- Small toothed pulley that keeps a wafer blade's heading. It stands still on the elbow post while the outer link turns 360° round it; the blade's pulley, with 50 teeth, must turn back 180°.
- Datum: elbow axis; z = 0 at the top of the upper bearing, whose inner ring is 10.6 mm across.
- Post: 7.96 mm, with a flat 3.28 mm from the axis. It can be turned ±7.2° later.
- The link's floor turns round the pulley: 14 mm hole, top at z 3.
- Belt: 3GT, 6 mm wide, z 5.5 to 11.5, laid on from above; its back lies 1.2 mm outside the tips.
- A washer, 12 mm across and 3 mm thick, clamps the pulley at z 10 with about 2 kN (estimate, to be tested). The link's lid starts at z 15.
- Torque 0.24 Nm, if a blade prong catches at mid-stroke.
- Clean air. Make 60 a year.

The blade's pulley must make half a turn for each turn of the link, so this one needs 50/2 = 25 teeth.

- **Turned 7075, milled teeth, anodised.** The hub passes the whole clamping force to the bearing. At its chamfered lower end 27 mm² remain, so 2000/27 = 74 MPa, far below what this alloy bears.
- **Hub 10.4 mm across, 4 mm high.** It rests on the inner ring alone, passes the link's 14 mm hole with 1.8 mm all round, and holds the rim 1 mm above the turning floor.
- **Flat in the bore.** It takes the torque without a key or cross screw. Half a tooth is 7.2°, which the post's adjustment covers, so the teeth need no timing to the flat.
- **Recess 16 mm wide, 2 mm deep.** The washer sits in it at z 10. On top of the teeth, at z 12, its 3 mm would reach the turning lid at z 15.
- **Rim below only, 26 mm across.** It carries the belt, which goes on from above.

CAD program (build123d, mm):

```python
"""Elbow pulley. The small pulley of the blade's belt; a flat in its bore holds it to the elbow post."""

import math
from build123d import *

JOINT_BEARING = (8, 16, 5)
LEAD_IN = 0.3
BELT_PITCH = 3
BELT_CORD = 0.38
SMALL_TEETH = 25
GROOVE_R = 0.85
GROOVE_DEPTH = 1.15
TOOTH_TIP_R = 0.3
TEETH_W, RIM_T, RIM_HIGH = 7, 1, 1.5
SMALL_PHASE = 7.8
INNER_TEETH_LEVEL, OUTER_TEETH_LEVEL = 103.5, 127
BELT_FLANGE_T = 1.5
POST_NECK_D = 10.4
SLEEVE_L = 20
SLEEVE_LEVEL = INNER_TEETH_LEVEL - BELT_FLANGE_T
SLEEVE_TOP = SLEEVE_LEVEL + SLEEVE_L
ELBOW_WASHER_LEVEL, ELBOW_FLAT, ELBOW_WASHER_ROOM = 132, 3.3, 16
UP, DOWN = (Align.CENTER, Align.CENTER, Align.MIN), (Align.CENTER, Align.CENTER, Align.MAX)
CUT = Mode.SUBTRACT
CENTRE = [(0, 0)]


def on_z(z, spots=CENTRE, way=1):
    return [Location(Plane((x, y, z), x_dir=(1, 0, 0), z_dir=(0, 0, way))) for x, y in spots]


def holes(places, d, depth):
    with Locations(*places):
        Cylinder(d / 2, depth, align=DOWN, mode=CUT)


def turned(start, steps, lead=0.3):
    """A round body along z from start, through steps (diameter, up to z), with a lead-in at both ends unless lead is 0."""
    points, z = [], start
    for d, end in steps:
        points += [(d / 2, z), (d / 2, end)]
        z = end
    first, last = points[0][0], points[-1][0]
    if lead:
        points = [(first - lead, start), (first, start + lead), *points[1:-1], (last, z - lead), (last - lead, z)]
    with BuildSketch(Plane.XZ) as section:
        Polygon((0, start), *points, (0, z), align=None)
    revolve(section.sketch, Axis.Z)


def tip_radius(teeth):
    return teeth * BELT_PITCH / (2 * math.pi) - BELT_CORD


def rim_diameter(teeth):
    return round(2 * (tip_radius(teeth) + RIM_HIGH))


def tooth_angle(teeth):
    """Where a pulley's first tooth stands."""
    return 180 / teeth + SMALL_PHASE * (teeth == SMALL_TEETH)


def toothed_outline(teeth, z):
    with BuildSketch(Plane.XY.offset(z)) as outline:
        Circle(tip_radius(teeth))
        with PolarLocations(tip_radius(teeth) - GROOVE_DEPTH + GROOVE_R, teeth, tooth_angle(teeth) - 180 / teeth):
            Circle(GROOVE_R, mode=CUT)
        fillet(outline.vertices(), TOOTH_TIP_R)
    return outline.sketch


teeth, mouth = OUTER_TEETH_LEVEL - SLEEVE_TOP, JOINT_BEARING[0] / 2 + LEAD_IN
with BuildPart() as part:
    turned(0, [(POST_NECK_D, teeth - RIM_T), (rim_diameter(SMALL_TEETH), teeth)], 0)
    extrude(toothed_outline(SMALL_TEETH, teeth), TEETH_W)
    with BuildSketch():
        Circle(JOINT_BEARING[0] / 2)
        with Locations((ELBOW_FLAT, 0)):
            Rectangle(POST_NECK_D, POST_NECK_D, align=(Align.MIN, Align.CENTER), mode=CUT)
    extrude(amount=teeth + TEETH_W, mode=CUT)
    Cone(mouth, 0, mouth, align=UP, mode=CUT)  # leads in over the flat too
    holes(on_z(teeth + TEETH_W), ELBOW_WASHER_ROOM, SLEEVE_TOP + teeth + TEETH_W - ELBOW_WASHER_LEVEL)

result = part.part
```
